This is the main body of a 933 W servo motor: it bolts to a gearbox, holds the stator and carries a nose tube. 3,000 a year.

Datum: gearbox face, backward positive; angles from +x, 90° up.
- Gearbox: 130 mm square seat, four M8 on a 96 mm square with 1 mm shift each way; O-ring 110 × 2.5 outside a 108 mm opening; oil at 70 °C.
- Nose spigot: 100.38 mm, 5.2 mm long, shrunk in; an O-ring 98 × 1.5 in its groove seals against the seat and keeps gearbox oil out of the motor. Three M4 screws on radius 45 at 30°, 150°, 270°, ending at 12.5.
- Stator: 90.09 mm, from 18 to 64.2, shrunk in; winding 80.4 mm across ahead of it. Torque pin 3 mm, radius 43.4, 105°.
- Socket 9.6 × 4.6 mm at radius 42.8, 285°, from 6 to 18.
- Rear housing: joint at 68, spigot 94.93 mm from 65; four M4 at (±26.5, ±46.5), dowel 3 mm at (16, 47.8).
- Label 37 × 23 mm on top, centred at 27.
- Loads: 8 N m; 1,300 N sideways, 75 mm ahead.
- Stator heat must reach the gearbox.

The piece must lead heat away, seal oil at its face and hold two shrink fits. Aluminium A356 conducts well. Gravity die casting suits the 11 mm flange and walls of about 6 mm, which would trap pores under pressure casting; the fits are turned from both ends.

- The stator seat is 90 mm, so the stack sits 0.09 mm tight. A narrow shoulder and four bosses stop it at 18; three bosses take the tie screws' threads and the fourth the torque pin, which holds when heat eases the fit.
- The nose seat is 100.3 mm and 5.5 mm deep, 0.08 mm tight.
- The body is round, 103 mm across. The rear screws lie at radius 53.5, outside that circle, so flat pads above and below carry them.
- The sides draft 0.7° toward the back to leave the die.
- The face groove is 1.9 mm deep and squeezes the 2.5 mm cord by 24 %. Bolt holes of 10 mm give the shift.
- A shallow recess takes the label.

CAD program (CadQuery, mm):

```python
"""Front housing."""

import math
import cadquery as cq

HOUSING_STOCK = 1
WALL_DRAFT = 0.7  # the sides narrow toward the back so that they leave the die
CORE_DRAFT = 1
BOSS_DRAFT = 2
LEAD_IN = 0.5
DRILL_POINT = 140
PITCH = {3: 0.5, 4: 0.7}
FLANGE, FLANGE_T, FLANGE_CORNER_D = 130, 11, 153
MOUNT_PITCH, MOUNT_D = 96, 10  # M8 bolts, with the play by which the gear mesh is set
FACE_GROOVE_D, FACE_GROOVE_W, FACE_GROOVE_DEEP = 116, 3.4, 1.9  # O-ring 110 x 2.5 clings to its inner wall and is squeezed 24 %
SEAM = 68
SEAM_BREAK = 0.4
BODY_R, PAD_TOP, PAD_HALF, PAD_CORNER = 51.5, 52, 32, 4.5  # at the flange
LABEL_AT, LABEL_RECESS, LABEL_CORNER, LABEL_FLOOR = 27, (41, 27), 3, 51.2
NOSE_SEAT_D, NOSE_SEAT_DEEP = 100.3, 5.5  # for O-ring 98 x 1.5
STATOR_SEAT_D, STACK_FRONT = 90, 18
REAR_SEAT_D, REAR_SEAT_DEEP = 95, 3.5
TIE_R = 45
TIE_ANGLES = (30, 150, 270)
TIE_BOSS_D, TIE_TAP = 8, 8.5
EAR_SCREWS = [(x, y) for x in (-26.5, 26.5) for y in (-46.5, 46.5)]
EAR_TAP = 8.5
SEAM_DOWEL = (16, 47.8)
DOWEL_D = 3
DOWEL_L = 10
STATOR_PIN_R = 43.4
STATOR_PIN_ANGLE = 105
LEAD_ANGLE = 285
LANE_R = 42.8
BRAKE_SOCKET, SOCKET_GLUE = (4.6, 9.6, 12), 0.05


def polar(r, angle):
    return r * math.cos(math.radians(angle)), r * math.sin(math.radians(angle))


def taper(length, angle):
    return length * math.tan(math.radians(angle))


def half_section(points):
    """The half section of a turned shape, from (radius, station) corners."""
    return cq.Workplane("XZ").polyline(points).close()


def drilled(d, depth):
    """Half section of a blind hole from z = 0 down, with the drill's point."""
    return [(0, 0), (d / 2, 0), (d / 2, -depth), (0, -depth - taper(d / 2, 90 - DRILL_POINT / 2))]


def tap_drill_depth(size, depth):
    return depth + 2.5 * PITCH[size]


def tapped(size, depth):
    """Half section of a tapped blind hole from z = 0 down."""
    return [(0, 0), (size / 2, 0), (size / 2, -depth), ((size - PITCH[size]) / 2, -depth), *drilled(size - PITCH[size], tap_drill_depth(size, depth))[2:]]


def hole_tools(tool, places, station):
    shape = tool.val()
    return cq.Workplane("XY", origin=(0, 0, station)).pushPoints(places).eachpoint(lambda loc: shape.moved(loc), True)


TIES = [polar(TIE_R, a) for a in TIE_ANGLES]
MOUNTS = [(x * MOUNT_PITCH / 2, y * MOUNT_PITCH / 2) for x, y in ((1, 1), (-1, 1), (-1, -1), (1, -1))]
STATOR_PIN = polar(STATOR_PIN_R, STATOR_PIN_ANGLE)
DOWEL_DEEP = DOWEL_L / 2 + 2


def body_outline():
    """The round body with a flat pad above and below."""
    x, y = PAD_HALF + 1, PAD_TOP - PAD_CORNER - 1
    return (
        cq.Sketch()
        .rect(2 * PAD_HALF, 2 * PAD_TOP)
        .vertices()
        .fillet(PAD_CORNER)
        .reset()
        .circle(BODY_R)
        .clean()
        .vertices(cq.selectors.BoxSelector((-x, -y, -1), (x, y, 1)))
        .fillet(1.5)
        .reset()
    )


HOUSING_FRONT_BORE = [(NOSE_SEAT_D / 2 + LEAD_IN, 0), (NOSE_SEAT_D / 2, 2 * LEAD_IN), (NOSE_SEAT_D / 2, NOSE_SEAT_DEEP)]
HOUSING_REAR_BORE = [(REAR_SEAT_D / 2 + LEAD_IN, SEAM), (REAR_SEAT_D / 2, SEAM - LEAD_IN), (REAR_SEAT_D / 2, SEAM - REAR_SEAT_DEEP), (STATOR_SEAT_D / 2 + 0.3, SEAM - REAR_SEAT_DEEP),
                     (STATOR_SEAT_D / 2, SEAM - REAR_SEAT_DEEP - 0.3), (STATOR_SEAT_D / 2, STACK_FRONT)]


def front_housing_casting():
    stock = HOUSING_STOCK
    floor, step = NOSE_SEAT_DEEP - stock, SEAM - REAR_SEAT_DEEP + stock
    bore = STATOR_SEAT_D / 2 - stock
    flange = cq.Sketch().rect(FLANGE, FLANGE).circle(FLANGE_CORNER_D / 2, mode="i").vertices().fillet(3).reset()
    body = cq.Workplane("XY", origin=(0, 0, FLANGE_T)).placeSketch(body_outline()).extrude(SEAM + stock - FLANGE_T, taper=WALL_DRAFT)
    casting = (
        cq.Workplane("XY", origin=(0, 0, -stock))
        .placeSketch(flange)
        .extrude(FLANGE_T + stock, taper=CORE_DRAFT)
        .union(body)
        .edges()
        .filter(lambda e: abs(e.Center().z - FLANGE_T) < 0.01)
        .fillet(1.5)
    )
    room = (
        cq.Sketch()
        .polygon([(0, -stock), (NOSE_SEAT_D / 2 - stock, -stock), (NOSE_SEAT_D / 2 - stock - 0.3, floor), (bore - taper(step - floor, WALL_DRAFT), floor), (bore, step),
                  (REAR_SEAT_D / 2 - stock - 0.2, step), (REAR_SEAT_D / 2 - stock, SEAM + stock), (0, SEAM + stock), (0, -stock)])
        .vertices(cq.selectors.BoxSelector((bore + 1, 0, -1), (NOSE_SEAT_D / 2, SEAM, 1)))
        .fillet(1.5)
        .reset()
    )
    bosses = (  # the stack stands on these bosses
        cq.Workplane("XY", origin=(0, 0, floor))
        .pushPoints([*TIES, polar(TIE_R, STATOR_PIN_ANGLE)])
        .circle(TIE_BOSS_D / 2 + taper(STACK_FRONT + stock - floor, BOSS_DRAFT))
        .extrude(STACK_FRONT + stock - floor, taper=BOSS_DRAFT)
    )
    return casting.cut(cq.Workplane("XZ").placeSketch(room).revolve()).union(bosses)


def socket_pocket():
    """Outline of the pocket for the brake's socket, which lies before the stator's notch."""
    return (
        cq.Workplane("XY")
        .center(*polar(LANE_R, LEAD_ANGLE))
        .slot2D(BRAKE_SOCKET[1] + 2 * SOCKET_GLUE, BRAKE_SOCKET[0] + 2 * SOCKET_GLUE, LEAD_ANGLE + 90)
    )


housing = front_housing_casting().intersect(cq.Workplane("XY").box(2 * FLANGE, 2 * FLANGE, SEAM, centered=(True, True, False)))
housing = housing.newObject(housing.faces(">Z").val().outerWire().Edges()).chamfer(SEAM_BREAK)  # the seam shows as a fine groove under the paint
housing = (
    housing
    .cut(half_section([(0, 0), *HOUSING_FRONT_BORE, (0, NOSE_SEAT_DEEP)]).revolve())
    .cut(half_section([(0, SEAM), *HOUSING_REAR_BORE, (0, STACK_FRONT)]).revolve())
    .cut(cq.Workplane("XY").circle((FACE_GROOVE_D + FACE_GROOVE_W) / 2).circle((FACE_GROOVE_D - FACE_GROOVE_W) / 2).extrude(FACE_GROOVE_DEEP))
    .faces("<Z")
    .workplane(origin=(0, 0, 0))
    .pushPoints(MOUNTS)
    .cskHole(MOUNT_D, MOUNT_D + 0.6, 90, depth=FLANGE_T + 1)
)

tie_tap = half_section(tapped(4, TIE_TAP)).revolve().rotate((0, 0, 0), (1, 0, 0), 180)
ear_tap = half_section(tapped(4, EAR_TAP)).revolve()
dowel_hole = half_section(drilled(DOWEL_D, DOWEL_DEEP)).revolve()
label = (
    cq.Workplane("XZ", origin=(0, LABEL_FLOOR, LABEL_AT))
    .rect(*LABEL_RECESS)
    .extrude(-2)
    .edges("|Y")
    .fillet(LABEL_CORNER)
)

result = (
    housing
    .cut(hole_tools(tie_tap, TIES, NOSE_SEAT_DEEP))
    .cut(hole_tools(ear_tap, EAR_SCREWS, SEAM))
    .cut(hole_tools(dowel_hole, [SEAM_DOWEL], SEAM))
    .cut(cq.Workplane("XY").center(*STATOR_PIN).circle(DOWEL_D / 2).extrude(STACK_FRONT))
    .cut(socket_pocket().extrude(STACK_FRONT + LEAD_IN))
    .cut(label)
)
```
